- We need 4,000 a year of the fixed half of a concealed door hinge, two for each steel enclosure.
- Datum: pin axis; x towards the door's middle, y back into the box.
- Box: flat steel face at y = 11, usable up to x = 17.8. A sealing lip starts at x = 13.3, between y = -3 and -1.5. The door's foam gasket, which the lip squeezes, starts at x = 12.3 and stands up to y = -1.
- Pin: 4 mm diameter, 120 mm long, ridged to 4.3 mm over 12 mm at one end. This part grips it.
- Door's half: a knuckle 50 mm high and 8.2 mm across, turning on the pin at mid-length, with a little play above and below.
- Door: inner face at y = -7. Its turned edge lies from x = -6.7 to -4.7 and ends at y = 7. It must open at least 120 degrees, then stop against this part.
- Load: a 2 kg door, centred 141 mm from the pin on hinges 160 mm apart, pulls each with 2 × 9.81 × 141 / 160 = 17 N.
- The hinge sits outside the seal, exposed to water jets.

The leaf must reach from the box's face round the swinging door edge to the pin, without touching the sealing lip. A cranked strip of 2 mm mild steel does this and welds to the box.

The door edge's outer corner swings at √(6.7² + 7²) = 9.7 mm from the pin. The crank's near face stands at 10.3 mm and its far face at 12.3 mm, so it clears the door by 0.6 mm before paint and the lip by 1 mm. The foam passes the crank's rounded corner by only 0.1 mm, but a touch there does no harm, as the corner would press it less than the lip does. At 137.6 degrees the door's edge lands on the arm, which is the stop.

Two knuckles curl 280 degrees round a 4 mm bore, tight enough to hold the ridged pin. The 51.5 mm gap between them gives the door's knuckle 0.3 mm of play below and 1.2 mm above.

The leaf is 120 mm high, so the door's weight barely stresses it: 17 N × 11.3 mm / 80 mm³ = 2.4 MPa. It is laser-cut, curled and cranked in simple press tools, and powder coated with the box against the wet. Plugs keep the powder out of the bores, as 0.08 mm on each wall would leave only 3.84 mm for the 4 mm pin. The pin goes in greased, to keep the bare bores from rusting.

The model, in build123d:

```python
"""Body leaf. Its two knuckles are curled tight to the pin."""

from contextlib import contextmanager
from build123d import *

CUT, CENTRE, DRAFT = Mode.SUBTRACT, [(0, 0)], 1
SHEET = 1.5
BEND = 1.5
FRONT = 20
HINGE_Y = 9
LEAF = 2
KNUCKLE = 50
HINGE_LENGTH = 120
HINGE_PLAY = (0.3, 1.2)
HINGE_PIN = 4
CURL = (HINGE_PIN + LEAF) / 2


@contextmanager
def extruded(z0, z1, mode=Mode.ADD, draft=DRAFT, plane=Plane.XY):
    """Extrudes the sketch drawn inside it from z0 to z1, narrowing by the draft."""
    with BuildSketch(mode=Mode.PRIVATE) as sketch:
        yield
    way = (0, 0, abs(z1 - z0))
    prisms = [Solid.extrude_taper(f, way, draft) if draft else Solid.extrude(f, way) for f in sketch.faces()]
    add([plane.offset(z0) * (p if z1 > z0 else p.mirror(Plane.XY)) for p in prisms], mode=mode)


def pad(w, h, z0, z1, at=CENTRE, r=0, mode=Mode.ADD, draft=DRAFT, plane=Plane.XY):
    with extruded(z0, z1, mode, draft, plane), Locations(*at):
        RectangleRounded(w, h, r) if r else Rectangle(w, h)


def block(w, h, z0, z1, at=CENTRE, r=0, mode=Mode.ADD, plane=Plane.XY):
    pad(w, h, z0, z1, at, r, mode, 0, plane)


def folded(points, length, plane=Plane.XY, curl=0, t=SHEET, r=BEND):
    """Sheet bent along a centre line, which may end in a hinge's curl of the given radius."""
    with BuildLine(mode=Mode.PRIVATE) as line:
        FilletPolyline(*points, radius=r + t / 2)
        if curl:
            JernArc(points[-1], Vector(points[-1]) - Vector(points[-2]), curl, -280)
    with extruded(-length / 2, length / 2, draft=0, plane=plane):
        trace(line.edges(), t)


crank, foot = 11.3, FRONT - HINGE_Y - LEAF / 2
with BuildPart() as p:
    folded([(17.8, foot), (crank, foot), (crank, -CURL), (0, -CURL)], HINGE_LENGTH, curl=CURL, t=LEAF, r=LEAF)
    block(9.4, 2 * HINGE_Y, -KNUCKLE / 2 - HINGE_PLAY[0], KNUCKLE / 2 + HINGE_PLAY[1], mode=CUT)

result = p.part
```
